Three LR44 cells lie in a row in a toy's plastic bay, and each end needs a contact. Use one part for both ends.

Datum: top edge of the bay's end wall, on the cells' centreline, measuring down. The wall is 1.13 mm thick. The cells' axis is 3.2 down and the bay's floor 9.1 down; the wall's outside ends 10.3 down. On its outer face is a tooth 2 wide and 0.4 high, with a square catch 8.9 down and a ramp 1.7 long above it. There is 6.5 mm of width centred on the cells, and 1 mm free outside the wall. At the spring's end a circuit board lies under the wall, 10.3 to 11.3 down; seen from outside the bay, only the space more than 0.6 mm to the right of the centreline is free there.

The contact goes on from above and must stay on. The cells press it with 2 to 5 N. At one end a 5 mm coil spring is soldered to it. A 30 AWG lead is soldered below the wall, without melting it. 400,000 a year.

The wall can do most of the work, so the clip is a U of 0.3 mm strip that straddles it. The inner leg lies flat against the plastic, which takes the cells' 5 N. It is 6 mm wide, enough for the 5 mm spring, and stops short of the bay's floor.

The outer leg has a 2.4 mm square window. It rides over the ramp and drops behind the tooth's catch, so nothing else holds the clip. Below it, a 2 mm tail along one edge passes the circuit board with 0.4 mm to spare and carries a 1 mm eye for the lead. The eye's centre is 3.3 mm beyond the plastic, and the narrow tail slows the heat of soldering.

C260 brass is springy, bends at a 0.3 mm inside radius and solders well. Blanking and folding suit 400,000 a year, and nickel plating keeps the contact face clean.

Folded with parallel legs, the clip would squeeze the wall by only 0.03 mm, and an outer leg bent 3° too far open would miss the 0.4 mm tooth. So each leg is folded 2° further in. With the inner leg flat on the wall, the outer one then closes by 4°, and still by 1° if it is bent 3° too far open. The model shows the clip free, with its legs 0.58 mm apart at the inner one's end; a tool opens them by 0.6 mm to start the clip over the wall.

The model, in build123d:

```python
"""Contact clip. A U of strip over an end wall of the bay: z = 0 is the clip's top, 0.6 above the wall's top edge; the cell lies against x = 0.
The outer leg has a window for the wall's tooth, and a solder tail along one edge. The clip is drawn free: the wall opens its legs until they are parallel"""

from build123d import *

CONTACT_T = 0.3
CONTACT_W = 6
CONTACT_LEG = 8
CONTACT_BEND = 0.3
CONTACT_TAIL_W, CONTACT_SHOULDER, CONTACT_TAIL, CONTACT_EYE = 2, 10.6, 15.2, 1.0  # the eye's edge is 2.8 clear of the plastic
CONTACT_WINDOW_W = 2.4
CONTACT_WINDOW_FROM = 7.2
CONTACT_WINDOW_TO = 9.6
CONTACT_GAP = 1.1  # between the legs, where the bends end
CONTACT_SET = 0.035  # free, each leg leans in by this much per mm: 2 degrees


def slab(u0, u1, v0, v1, r=0):
    with BuildSketch() as outline:
        with Locations(((u0 + u1) / 2, (v0 + v1) / 2)):
            RectangleRounded(abs(u1 - u0), abs(v1 - v0), r) if r else Rectangle(abs(u1 - u0), abs(v1 - v0))
    return outline.sketch


def lean(z):
    """How far in a leg stands at a height, from where its bend ends."""
    return -(z + CONTACT_T + CONTACT_BEND) * CONTACT_SET


t, r, width, half = CONTACT_T, CONTACT_BEND, CONTACT_GAP + 2 * CONTACT_T, CONTACT_W / 2
with BuildPart() as clip:
    with BuildSketch(Plane.XZ):
        low, end = -CONTACT_LEG, -CONTACT_TAIL - 0.5
        Polygon((lean(0), 0), (lean(low), low), (t + lean(low), low), (t + lean(-t), -t),
                (width - t - lean(-t), -t), (width - t - lean(end), end), (width - lean(end), end), (width - lean(0), 0), align=None)
        fillet([v for v in vertices() if abs(v.Y + t) < 0.01], r)
        fillet([v for v in vertices() if abs(v.Y) < 0.01], r + t)
    extrude(amount=half, both=True)
    with BuildSketch(Plane.YZ.offset(width / 2)):
        add(slab(-half - 1, half + 1, -CONTACT_TAIL - 4, -CONTACT_SHOULDER))
        add(slab(half - CONTACT_TAIL_W, half + 2, -CONTACT_TAIL, 0), mode=Mode.SUBTRACT)
        add(slab(-CONTACT_WINDOW_W / 2, CONTACT_WINDOW_W / 2, -CONTACT_WINDOW_TO, -CONTACT_WINDOW_FROM, 0.2))
        with Locations((half - CONTACT_TAIL_W / 2, CONTACT_TAIL_W / 2 - CONTACT_TAIL)):
            Circle(CONTACT_EYE / 2)
    extrude(amount=width, mode=Mode.SUBTRACT)

result = clip.part
```
